On top of a ring magnet in a small force motor sits the part that spreads its flux outward through a moving coil. The magnet is 25 mm outside, 10 mm inside and 5 mm thick, and its upper face is the datum. The coil's bore is 26.3 mm; it is 7 mm long, centred 3 mm above the datum, and moves 0.5 mm along the axis. Outside it a steel cup of 32 mm bore ends 6 mm above the datum. An M4 screw rises through the magnet, ends 5 mm above the datum and has to hold the stack together. The magnet itself may sit 0.1 mm off centre, and the coil mustn't rub. It stays dry, and 3,000 are made a year.

The plate carries flux and is also the nut of the stack. I turn it from free-cutting 11SMnPb30 steel, which leads flux well and threads cleanly, and zinc plate it against rust.

The disc is 25.5 mm across, which leaves 0.4 mm to the coil. It is 6 mm thick, level with the cup's edge. The coil is 1 mm longer, so nearly the same number of turns stays in the field over its travel and the force stays even.

A 9.8 mm spigot, 2 mm long, enters the magnet's bore. It can sit 0.1 mm off centre there, and with the magnet's own 0.1 mm half the coil's clearance is still left. The M4 thread runs through disc and spigot, so the screw engages over 7 mm and ends 1 mm below the face. A small chamfer leads the spigot in past the brittle magnet's edge.

The model, in FreeCAD:

```python
"""Pole plate."""

import FreeCAD as App
import Part
from FreeCAD import Vector

MAGNET_BORE = 10
POLE_D = 25.5
POLE_T = 6

plate = Part.makeCylinder(POLE_D / 2, POLE_T)

boss = Part.makeCylinder(MAGNET_BORE / 2 - 0.1, 2, Vector(0, 0, -2))
bottom_edges = [e for e in boss.Edges if e.BoundBox.ZMax < -1]
boss = boss.makeChamfer(0.3, bottom_edges)

hole = Part.makeCylinder(4 / 2, POLE_T + 4, Vector(0, 0, -3))

result = plate.fuse(boss).cut(hole).removeSplitter()
Part.show(result)
```
